One of two side walls of a 26 kg motor reel for sewer work, this part carries half the weight, standing or hooked over a 25 mm beam near (230, 240). Positions are in mm from the ground below the drum axis, x toward the hooks, z up: outside sit the drum's bearing cup at (0, 180), three M4 on a 72 circle round a 28 bearing, and the spindle's at (−203, 251), four M3 on a 26 circle round a 16 bearing. It also takes M6 bars at (15, 413), (184, 215), (114, 36) and (−147, 70), M5 rods at (−151, 305) and (−225, 175), M4 rail screws at (−228, 90), (−214, 90), (−204, 16) and (−190, 16), an M8 belt idler at (−45, 215) sliding 5 each way at 66 degrees, a 22 mm stop button at (−216, 112), an M5 screw at (157, 278), and M3 screws for guard and clip at (0, 126), (−186, 48), (44, 228) and (−218, 152). We need 150 a year.

All the fixings lie in one plane, so this is a flat laser-cut plate of aluminium 6061-T6, anodised. It is 6 mm thick: a countersunk M6 head goes 3.4 deep and leaves 2.6 under it.

Bars, rods and rails come from inside, so their screws are countersunk outside. The two cups sit outside, so theirs are countersunk from inside. Holes of 29 and 17 let the bearings reach into the plate. The M5 screw and the four M3 for guard and clip thread into the plate: their holes, drawn at 5 and 3, are drilled 4.2 and 2.5 and tapped.

Three large windows take out metal that joins nothing. Where one would cut away the idler's seat, a round pad of 32 stays; it holds a 16 mm washer over the whole 10 mm of travel. The idler's slot is 8.4 wide.

Feet and hooks are part of the outline. The hook's mouth is about 29 wide, 4 more than the beam. That alone would ask for close aim, but the slanted edge below the mouth leads the beam in. The program draws the edges sharp; they must be broken by 0.5 before anodising, since hands meet them.

The part in FreeCAD (millimetres):

```python
"""Far plate, drawn flat: x is the brief's x, y is the brief's z, and z runs inward from the outside face at 0."""

import math
import FreeCAD as App
import Part
from FreeCAD import Vector

REEL_T = 6
REEL_OUTLINE = [(-214, 0, 12), (-238, 24, 14), (-238, 190, 150), (-257, 268, 34), (-130, 392, 300), (27, 439, 22), (105, 328, 260), (266, 264, 30), (262, 218, 7),
                (246, 220, 7), (245, 253, 14), (215, 253, 14), (218, 208, 15), (158, 50, 3), (140, 47, 6), (135, 32, 6), (147, 26, 3), (137, 16, 3), (93, 36, 7), (93, 0, 4)]
REEL_WINDOWS = [[(-100, 345, 12), (-36, 375, 150), (21, 386, 20), (25, 358, 20), (71, 313, 14), (6, 212, 14)],
                [(-40, 203, 6), (-49, 172, 45), (-28, 143, 8), (-43, 80, 14), (-162, 99, 30), (-188, 122, 25), (-193, 208, 6), (-157, 214, 36), (-157, 292, 12), (-124, 311, 12)],
                [(44, 200, 5), (105, 294, 18), (184, 248, 20), (112, 55, 22), (76, 51, 60), (-2, 70, 16), (13, 135, 6), (56, 148, 38)]]
HANDLE, CROSS_BARS = (15, 413), [(184, 215), (114, 36), (-147, 70)]
FAR_SCREW = (157, 278)
DRUM, SPINDLE, GUIDES = (0, 180), (-203, 251), [(-151, 305), (-225, 175)]
RAILS = [(-214, 90), (-190, 16)]
RAIL_ENDS = (-14, 0)
BELT_IDLER = (-45, 215)
IDLER_SLIDE = 5
IDLER_WAY = 66
GUARD_SCREWS = [(0, 126), (-186, 48), (44, 228)]
STOP_BUTTON = (-216, 112)
LEAD_CLIP = (-218, 152)
CLEAR = {1.6: 1.8, 2: 2.4, 2.5: 2.9, 3: 3.4, 4: 4.5, 5: 5.5, 6: 6.6, 8: 9}


def polar(r, angle, about=(0, 0)):
    return about[0] + r * math.cos(math.radians(angle)), about[1] + r * math.sin(math.radians(angle))


def ring_of(r, count, first=0, about=(0, 0)):
    return [polar(r, first + 360 * k / count, about) for k in range(count)]


def outline(corners):
    """A closed face through corners (u, v). The third number rounds the corner."""
    points, runs = [Vector(c[0], c[1], 0) for c in corners], []
    for k, corner in enumerate(corners):
        here, size = points[k], corner[2]
        back = (points[k - 1] - here).normalize()
        on = (points[(k + 1) % len(points)] - here).normalize()
        half = back.getAngle(on) / 2
        reach = size / math.tan(half)
        crown = here + (back + on).normalize() * (size / math.sin(half) - size)
        runs.append((here + back * reach, crown, here + on * reach))
    edges = []
    for (start, crown, end), (following, _, _) in zip(runs, runs[1:] + runs[:1]):
        edges.append(Part.Arc(start, crown, end).toShape())
        if (following - end).Length > 1e-6:
            edges.append(Part.LineSegment(end, following).toShape())
    return Part.Face(Part.Wire(edges))


def pad(face):
    return face.extrude(Vector(0, 0, REEL_T))


def drill(shape, d, spots):
    return shape.cut([Part.makeCylinder(d / 2, REEL_T, Vector(x, y, 0)) for x, y in spots])


def countersink(shape, a, b, d, spots):
    """For an ISO 10642 screw of size d whose head lies flush with level a."""
    shape = drill(shape, CLEAR[d], spots)
    way = Vector(0, 0, 1 if b > a else -1)
    depth = (2.24 * d - CLEAR[d]) / 2
    return shape.cut([Part.makeCone(2.24 * d / 2, CLEAR[d] / 2, depth, Vector(x, y, a), way) for x, y in spots])


CUP_SCREWS = ring_of(36, 3, 90, DRUM)
SMALL_CUP_SCREWS = ring_of(13, 4, 0, SPINDLE)
RAIL_SCREWS = [(x + u, z) for x, z in RAILS for u in RAIL_ENDS]

# its bearing cups sit outside, clear of the chain and belt
plate = pad(outline(REEL_OUTLINE))
for window in REEL_WINDOWS:
    plate = plate.cut(pad(outline(window)))
plate = countersink(plate, 0, REEL_T, 6, [HANDLE, *CROSS_BARS])
plate = countersink(plate, 0, REEL_T, 5, GUIDES)
plate = countersink(plate, 0, REEL_T, 4, RAIL_SCREWS)

plate = plate.fuse(Part.makeCylinder(32 / 2, REEL_T, Vector(*BELT_IDLER, 0))).removeSplitter()
near = Vector(*polar(-IDLER_SLIDE, IDLER_WAY, BELT_IDLER), 0)
far = Vector(*polar(IDLER_SLIDE, IDLER_WAY, BELT_IDLER), 0)
tip = Vector(*polar(8.4 / 2, IDLER_WAY), 0)
side = Vector(*polar(8.4 / 2, IDLER_WAY + 90), 0)
slot = Part.Wire([
    Part.LineSegment(near - side, far - side).toShape(),
    Part.Arc(far - side, far + tip, far + side).toShape(),
    Part.LineSegment(far + side, near + side).toShape(),
    Part.Arc(near + side, near - tip, near - side).toShape(),
])
plate = plate.cut(pad(Part.Face(slot)))

plate = countersink(plate, REEL_T, 0, 4, CUP_SCREWS)
plate = countersink(plate, REEL_T, 0, 3, SMALL_CUP_SCREWS)
plate = drill(plate, 29, [DRUM])
plate = drill(plate, 17, [SPINDLE])
plate = drill(plate, 22.3, [STOP_BUTTON])  # IEC 60947 hole
plate = drill(plate, 3, [*GUARD_SCREWS, LEAD_CLIP])
plate = drill(plate, 5, [FAR_SCREW])

result = plate.removeSplitter()
Part.show(result)
```
